Job: carry a patient's thumb round its own knuckle in a powered hand trainer. An actuator rod swings this part through 55° inside a fixed rail. Datum: the knuckle axis, thumb straight; forward/up in mm.

- Rail: a window 10.4 wide, with arc slots in both cheeks at radii of 24.3 and 17.7. Two 2.96 mm axles pass through this part and carry rollers outside it; they sit at 87° and 117° from forward.
- Rod eye: 5.6 wide, radius 3.6, at −17/27.7, on a 4 mm shoulder screw 10 long under its head.
- Thumb saddle: bolts up against a face 9.5 up, by an M2 screw at 11 forward with about 3 mm of thread. Behind that face it has a lip, 1 high and 3.1 behind the screw, which must find a stop.
- Loads: 65 N from the rod; 20 N down at the thumb's strap, 20 forward.
- Skin contact nearby: no sharp edges. 300 a year.

Everything here lies in one plane, so the part is a 10 mm thick profile milled from 6061 aluminium. That leaves 0.2 mm to the rail on each side. The brief forbids sharp edges, so those of the profile are broken by 0.3 mm. The slot's rims, which the model leaves sharp, are broken as much by hand; the holes are only deburred, since the rollers, the rod's screw and the saddle cover them. No end mill can cut a sharp inner corner, so the two behind the foot and in front of the lug have a radius of 1.5 mm, which clears the saddle's lip and the rod by 0.5 mm each.

The axles' 3 mm holes go right through, so each pair of rollers shares one straight axle and the slider cannot twist between the cheeks.

At the rear a lug rises to the rod. A 6 mm slot makes it a clevis with ears of 2 mm, and at least 1.75 mm of metal surrounds the 4.1 mm hole. The broken edges take 0.09 mm² from each section of 2 × 1.75 mm, so the rod's 65 N gives 65 / (2 × 2 × 3.41) = 4.8 MPa there.

At the front a foot, 6 mm long, comes down to the saddle. Its upright rear face is 3 mm behind the screw, so the upper 0.7 mm of the saddle's lip bears on it and the saddle cannot turn. The foot's broken edge leaves its flat 2.7 mm behind the screw, and the strap's pull tips the saddle about that line: 20 × 11.7 / 2.7 = 87 N in the M2 screw, which has a thread 3.8 mm deep. If the thumb is held fast while the rod pushes, the rod's 65 N on a lever of up to 32.5 mm pulls the strap with 65 × 32.5 / 20 = 106 N, and the screw with 106 × 11.7 / 2.7 = 459 N. An M2 screw of A2-70 stainless steel yields at about 930 N, so it holds.

The model, in CadQuery:

```python
"""Thumb slider."""

import math
import cadquery as cq

EYE_HOLE = 4.1
CLEVIS = 6
CRANK = 32.5
STRAIGHT = 5
CRANK_STRAIGHT = 126.5
TRACKS = ((24.3, 92), (17.7, 122))  # radius of each arc slot, and its roller's angle in the rail, where the straight thumb rises 5 degrees
AXLE_D = 3
SLIDER_W = 10
SOLE_Z = 9.5
SOLE_L = 6
THUMB_SOLE = 11
SOLE_THREAD = 3.8
LUG_R = 3.8
INNER_R = 1.5  # for the end mill, in the corners behind the foot and in front of the lug
EDGE = 0.3  # the profile's edges are broken so far; the slot's rims are broken as much by hand


def polar(r, angle, about=(0, 0)):
    return about[0] + r * math.cos(math.radians(angle)), about[1] + r * math.sin(math.radians(angle))


def outline(plane, *corners):
    """A closed wire through corners (u, v) or (u, v, radius)."""
    points, runs = [cq.Vector(c[0], c[1]) for c in corners], []
    for k, corner in enumerate(corners):
        p, r = points[k], corner[2] if len(corner) > 2 else 0
        a, b = (points[k - 1] - p).normalized(), (points[(k + 1) % len(points)] - p).normalized()
        half = math.acos(max(-1, min(1, a.dot(b)))) / 2
        runs.append([p + a * (r / math.tan(half)), p + (a + b).normalized() * (r / math.sin(half) - r), p + b * (r / math.tan(half))] if r else [p])
    at = runs[0][0]
    wire = cq.Workplane(plane).moveTo(at.x, at.y)
    for run in runs:
        if (run[0] - at).Length > 1e-6:
            wire = wire.lineTo(run[0].x, run[0].y)
        if len(run) > 1:
            wire = wire.threePointArc((run[1].x, run[1].y), (run[2].x, run[2].y))
        at = run[-1]
    return wire.close()


PITCH = {2: 0.4, 2.5: 0.45, 3: 0.5, 4: 0.7}


def tapped(d, depth):
    """A blind tapped hole along +z, with the drill's run-out and point."""
    core, floor = (d - PITCH[d]) / 2, depth + 1.6 * PITCH[d]
    return (
        cq.Workplane("XZ")
        .polyline([(0, 0), (d / 2, 0), (d / 2, depth), (core, depth), (core, floor), (0, floor + core * math.tan(math.radians(20)))])
        .close()
        .revolve(360, (0, 0), (0, 1))
    )


LUG = polar(CRANK, CRANK_STRAIGHT - STRAIGHT)
SLIDER_ROLLERS = [polar(r, angle - STRAIGHT) for r, angle in TRACKS]
LUG_CUT = (-28, -9, 23.2)  # the clevis: from y, to y, down to z
# The lug is round about the rod's eye, and runs smoothly into its underside
SLIDER_HEEL = ((2.5, 27.4, 4), (-4.5, 25.9, 2), (-9.5, 24.3, 3), (LUG[0] + LUG_R, 25.5, INNER_R), (*polar(2 * LUG_R, 60, LUG), LUG_R), (*polar(2 * LUG_R, 180, LUG), LUG_R),
               (*polar(8.06, -30, polar(LUG_R, 240, LUG)), 3), (-10.8, 12.1, 3), (0, 14, 14))


def slider_holes(slider):
    eye = cq.Workplane("YZ").pushPoints([LUG]).circle(EYE_HOLE / 2).extrude(SLIDER_W, both=True)
    axles = cq.Workplane("YZ").pushPoints(SLIDER_ROLLERS).circle(AXLE_D / 2).extrude(SLIDER_W, both=True)
    clevis = (
        cq.Workplane("XY", origin=(0, (LUG_CUT[0] + LUG_CUT[1]) / 2, LUG_CUT[2]))
        .box(CLEVIS, LUG_CUT[1] - LUG_CUT[0], 20, centered=(True, True, False))
        .edges("|Z")
        .fillet(2.1)
    )
    return slider.cut(eye).cut(axles).cut(clevis)


def make_thumb_slider():
    rear, front = THUMB_SOLE - SOLE_L / 2, THUMB_SOLE + SOLE_L / 2
    slider = (
        outline("YZ", *SLIDER_HEEL, (rear, 12.2, INNER_R), (rear, SOLE_Z), (front, SOLE_Z), (front, 17, 3), (8, 24, 10))
        .extrude(SLIDER_W / 2, both=True)
        .faces("<X or >X or <Z")
        .edges()
        .chamfer(EDGE)  # both sides' outlines, and the foot's two edges across
        .cut(tapped(2, SOLE_THREAD).translate((0, THUMB_SOLE, SOLE_Z)))
    )
    return slider_holes(slider)


result = make_thumb_slider()
```
